- Holds a vacuum gripper below a robot's tool flange and leads its air and signal lines down.
- Datum: the flange's face; depths run down.
- Flange: ISO 9409-1-50-4-M6, pilot bore 31.5, with a 6 mm dowel on the 50 circle that stands out 5 mm.
- Gripper lid: top face at depth 178. It has four M8 clearance holes on a 50 circle, in line with the flange's threads, and a ring-shaped recess 31.5 outside, 17 inside and 2.5 deep. A 6 mm dowel at radius 35, on the same side as the flange's, stands out 5.7 mm. An air fitting sits in its middle, 8 mm across and 9 mm high above the lid.
- A sensor on the lid begins 59 mm from the axis, on the side away from the dowels.
- Lines: a 6 mm air tube to the fitting; a 3 mm cable that must come out above the lid, toward the sensor, through a bonded insulating bush 5 mm inside, 7 outside and 10 long.
- Load in a stop: 75 N m of bending at the top; 107 N m of twist.
- 100 a year.

Welding or screwing flanges to a tube would add joints that can leak or creep out of line. Both flanges are therefore turned in one piece with the waist, from 6061 bar.

The waist is 35 mm outside with a 15 mm bore for the two lines. Its section modulus is 4,070 mm³, so 75 N m make 18 MPa and the twist 13 MPa. Even four times that at the cable's side hole is far from the limits of 6061. Fillets of 2 mm ease the corners.

The upper flange, 63 x 7 mm, has four 6.6 mm holes and a pilot 4 mm long. The foot is 90 mm across and 14 thick, to give the M8 full threads and hold the dowel at radius 35; it ends 14 mm short of the sensor. Its threads lie straight below the upper screws, and a 5 mm key passes through their 6.8 mm bores to reach them.

A ring 2 mm long under the foot centres the lid and leaves its middle free for the air fitting. The cable leaves through a 7 mm side hole, 28 mm above the lid.

CAD program (build123d, mm):

```python
"""Stem. One piece with both its flanges. z points up, and its zero lies 26 mm above the robot flange's face."""

from dataclasses import dataclass
from build123d import *

X = Vector(1, 0, 0)
Z = Vector(0, 0, 1)
DOWN = (Align.CENTER, Align.CENTER, Align.MAX)


def frame(origin, z, x=None):
    return Location(Plane(origin, x_dir=x, z_dir=z))


PITCH = {3: 0.5, 4: 0.7, 5: 0.8, 6: 1, 8: 1.25, 10: 1.5, 12: 1.75, 16: 2}
CLEARANCE = {3: 3.4, 4: 4.5, 5: 5.5, 6: 6.6, 8: 9, 10: 11, 12: 13.5, 16: 17.5}
COUNTERBORE = {3: 6.5, 4: 8, 5: 10, 6: 11, 8: 15, 10: 18, 12: 20}
SUNK_HEAD, SUNK_BELOW = 2.24, 0.3  # a countersunk head is 2.24 d across and lies 0.3 under the face
REAMER_ROOM = 1.5  # a blind hole is drilled so much deeper than it is reamed
LEAD_IN = 0.6
SLIP = 0.05
MILLED_SLIP = 0.12
SEAT_PLAY = 0.02
TOOL_Z, TOOL_CIRCLE, TOOL_PILOT, TOOL_DOWEL = -26, 50, 31.5, 6  # ISO 9409-1-50-4-M6
STEM_D, STEM_BORE, STEM_FLANGE, STEM_Z, STEM_PORT_Z, STEM_FILLET = 35, 15, (63, 7), -204, -176, 2
STEM_FOOT_D, STEM_FOOT_T, STEM_FOOT_EDGE = 90, 14, 3
FOOT_PILOT, FOOT_DOWEL_R, LID_BOSS = 2, 35, 17  # the stem's foot has four M8 on the tool circle, a pilot round the air fitting's boss, and a dowel


@dataclass(frozen=True)
class Holes:
    """Like holes. Each spot lies on the face that the drill enters, its z pointing out of the metal."""
    spots: list
    d: float
    depth: float
    blind: bool = False
    thread: float = 0
    pitch: float = 0
    thread_len: float = 0
    counterbore: tuple = (0, 0)
    countersink: float = 0
    reamed: bool = False

    @property
    def seats(self):
        """Where the heads of the screws come to lie."""
        return [spot * Pos(0, 0, -self.counterbore[1] - SUNK_BELOW * bool(self.countersink)) for spot in self.spots]


def clear(m, spots, depth, bored=0, sunk=False, d=None):
    return Holes(spots, d or CLEARANCE[m], depth, counterbore=(COUNTERBORE[m], bored) if bored else (0, 0), countersink=round(SUNK_HEAD * m + 2 * SUNK_BELOW, 2) * sunk)


def tapped(m, spots, length, blind=False, pitch=None):
    pitch = pitch or PITCH[m]
    return Holes(spots, round(m - pitch + 0.001, 1), length + 3 * pitch * blind, blind, m, pitch, length)


def drill(*tables):
    for holes in tables:
        with Locations(*holes.spots):
            if holes.thread:
                Cylinder(holes.thread / 2, holes.thread_len, align=DOWN, mode=Mode.SUBTRACT)
            if holes.blind or not holes.thread:
                Cylinder(holes.d / 2, holes.depth, align=DOWN, mode=Mode.SUBTRACT)
            if holes.blind and holes.reamed:
                Cylinder(holes.d / 2 - 0.1, holes.depth + REAMER_ROOM, align=DOWN, mode=Mode.SUBTRACT)
            if holes.counterbore[1]:
                Cylinder(holes.counterbore[0] / 2, holes.counterbore[1], align=DOWN, mode=Mode.SUBTRACT)
            if holes.countersink:
                with Locations((0, 0, 1)):
                    Cone(holes.d / 2 - 0.1, holes.countersink / 2 + 1, (holes.countersink - holes.d) / 2 + 1.1, align=DOWN, mode=Mode.SUBTRACT)


def facing(way, points):
    return [frame(point, way) for point in points]


def polar(r, angle, z=0):
    return Vector(r, 0, z).rotate(Axis.Z, angle)


def bolt_circle(d, count, z, way=Z, start=0):
    return facing(way, [polar(d / 2, start + 360 * k / count, z) for k in range(count)])


def section(*points):
    """Half of a round piece, from its corners: (r, z), (r, z, chamfer) or (r, z, 0, radius)."""
    outline = []
    for k, (r, z, *edge) in enumerate(points):
        here, others = Vector(r, z), (points[k - 1], points[(k + 1) % len(points)])
        outline += [here + (Vector(o[:2]) - here).normalized() * edge[0] for o in others] if edge and edge[0] else [here]
    with BuildSketch(Plane.XZ) as sketch:
        Polygon(*outline, align=None)
        for r, z, _, radius in (p for p in points if len(p) == 4):
            fillet(sketch.vertices().sort_by_distance((r, z, 0))[0], radius)
    return sketch.sketch


def stem_holes():
    """The key for the upper screws passes through the foot's threads."""
    t = STEM_FLANGE[1]
    return [clear(6, bolt_circle(TOOL_CIRCLE, 4, TOOL_Z, Z, 45), t), Holes(bolt_circle(TOOL_CIRCLE, 1, TOOL_Z), TOOL_DOWEL + SEAT_PLAY, t, reamed=True),
            tapped(8, bolt_circle(TOOL_CIRCLE, 4, STEM_Z, -Z, 45), STEM_FOOT_T), Holes(facing(-Z, [(FOOT_DOWEL_R, 0, STEM_Z)]), TOOL_DOWEL + SEAT_PLAY, 8, blind=True, reamed=True),
            Holes(facing(-X, [(-STEM_D / 2, 0, STEM_PORT_Z)]), 7, (STEM_D - STEM_BORE) / 2 + 1)]


(d, t), foot_z, recess = STEM_FLANGE, STEM_Z + STEM_FOOT_T, LID_BOSS / 2 + 0.5
pilot, foot_pilot = (TOOL_PILOT - SLIP) / 2, (TOOL_PILOT - MILLED_SLIP) / 2
with BuildPart() as stem:
    revolve(section((STEM_BORE / 2, STEM_Z + 0.5), (recess, STEM_Z + 0.5), (recess, STEM_Z - FOOT_PILOT), (foot_pilot, STEM_Z - FOOT_PILOT, LEAD_IN), (foot_pilot, STEM_Z),
                    (STEM_FOOT_D / 2, STEM_Z, 0.5), (STEM_FOOT_D / 2, foot_z, STEM_FOOT_EDGE), (STEM_D / 2, foot_z, 0, STEM_FILLET), (STEM_D / 2, TOOL_Z - t, 0, STEM_FILLET),
                    (d / 2, TOOL_Z - t, 0.5), (d / 2, TOOL_Z, 0.5), (pilot, TOOL_Z), (pilot, TOOL_Z + 4, LEAD_IN), (STEM_BORE / 2, TOOL_Z + 4)), Axis.Z)
    drill(*stem_holes())

result = stem.part
```
